This part carries a swivel caster off the top edge of a vehicle's wheel rocker, an upright steel plate 20 mm thick. Measured from the swivel axis in the caster's mounting plane, the caster's plate below is 130 mm long and 56 wide with four M8 screws at 104 × 36, and the upright's top edge lies in the same plane, its middle 53 mm outboard, ending 87 mm short of the axis on the drive wheel's side. The rocker swings about a pin 155 mm toward the drive wheel and 72 below that plane, and at 5° this part's far end must stop it against a flat plate whose underside is 31 mm above the plane when level; the pin's fixed lugs, on both sides of the upright, rise to that flat plate and reach 23 mm from the pin's axis toward the caster; the wheel can press up with 1.3 kN as far as 40 mm beyond the axis, plus shocks from 10 mm thresholds, and 120 are needed a year, half of them for each side of the vehicle.

It is a cantilever that must also act as a stop. At the upright's end the wheel bends it by 1.3 kN × 127 mm = 165 N m. A plate 102 wide and 12 thick then sees 165,000/2,448 = 67 MPa on average. The stress peaks over the 20 mm upright, so S355 is used, to leave room for that and for threshold shocks.

The length comes from the stop. The top edge lies 84 above the pin and must rise to 103 at 5°, so the tip stands (103 − 84 cos 5°)/sin 5° = 221.7 from the pin, or 66.7 past the caster's axis.

The pad is laser cut and welded on. It laps the upright by 34, which leaves 3.5 to the pin's lugs at 5°, and stands 6 past its outer face, which gives the weld a ledge. That short weld should be proved by a load test. The four M8 holes are tapped right through, so the same piece turned over serves the other side.

The part in build123d (millimetres):

```python
"""Rocker pad."""

import math
from functools import cache
from build123d import *

PITCH = {3: 0.5, 4: 0.7, 5: 0.8, 6: 1, 8: 1.25, 10: 1.5, 12: 1, 22: 1, 25: 1.5}  # coarse to M10, fine above
EDGE = 0.5  # lead-in chamfer
PLATE_Z = 213
CASTER_Z = 182
CASTER_X, CASTER_Y = 275, 219
CASTER_HOLES = (104, 36)
PAD_T = 12
PIVOT_X, PIVOT_Z, ROCKER_Y, ROCKER_T, ROCK = 120, 110, 272, 20, 5  # the foot of a 6 degree ramp takes 4.4 degrees
CROSS_END = (134, 66)
CROSS_HUB = 40
TWIST = 2.5
CROSS_Z = CASTER_Z - CROSS_HUB / 2
PAD_REACH, CROSS_REACH = ((PLATE_Z - z - (CASTER_Z + t - z) * math.cos(math.radians(swing))) / math.sin(math.radians(swing)) for z, t, swing in ((PIVOT_Z, PAD_T, ROCK), (CROSS_Z, ROCKER_T, TWIST)))
PAD_SIDES = (CASTER_Y - CROSS_END[1] / 2, ROCKER_Y + ROCKER_T / 2 + 6)
PAD_END = PIVOT_X + 34


def half_section(points, edge=EDGE):
    """The half section through (radius, height) points, for revolving; square outside corners are chamfered."""
    corners = [Vector(r, 0, z) for r, z in points]
    sense = sum(a.cross(b).Y for a, b in zip(corners, corners[1:] + corners[:1]))
    outline = []
    for before, at, after in zip(corners[-1:] + corners, corners, corners[1:] + corners[:1]):
        a, b = at - before, after - at
        if edge and at.X > 0 and a.normalized().cross(b.normalized()).Y * math.copysign(1, sense) > 0.95:
            size = min(edge, 0.4 * a.length, 0.4 * b.length)
            outline += [at - a.normalized() * size, at + b.normalized() * size]
        else:
            outline.append(at)
    return Face(Wire.make_polygon(outline))


def sink(points):
    """Cuts a hole of this section at each current location, down its z axis; it starts just above the face."""
    add(Solid.revolve(half_section([(0, EDGE), *points], 0), 360, Axis.Z), mode=Mode.SUBTRACT)


def drill_point(d, depth):
    return [(d / 2, -depth), (0, -depth - 0.3 * d)]


def tapped(m, depth, blind=True):
    core = m - PITCH[m]
    sink([(m / 2, EDGE), (m / 2, -depth), *([(core / 2, -depth), *drill_point(core, depth + 3 * PITCH[m])] if blind else [(0, -depth)])])


def caster_holes(z):
    return [Pos(x * CASTER_HOLES[0] / 2, y * CASTER_HOLES[1] / 2, z) for x in (-1, 1) for y in (-1, 1)]


@cache
def make_rocker_pad():
    """The right one, over its caster's axis; the left one is the same piece turned over."""
    tip, end = PIVOT_X + PAD_REACH - CASTER_X, PAD_END - CASTER_X
    with BuildPart() as pad:
        with BuildSketch():
            with Locations(((tip + end) / 2, sum(PAD_SIDES) / 2 - CASTER_Y)):
                RectangleRounded(tip - end, PAD_SIDES[1] - PAD_SIDES[0], 6)
        extrude(amount=PAD_T)
        with Locations(caster_holes(PAD_T)):
            tapped(8, PAD_T, blind=False)
    return pad.part


result = make_rocker_pad()
```
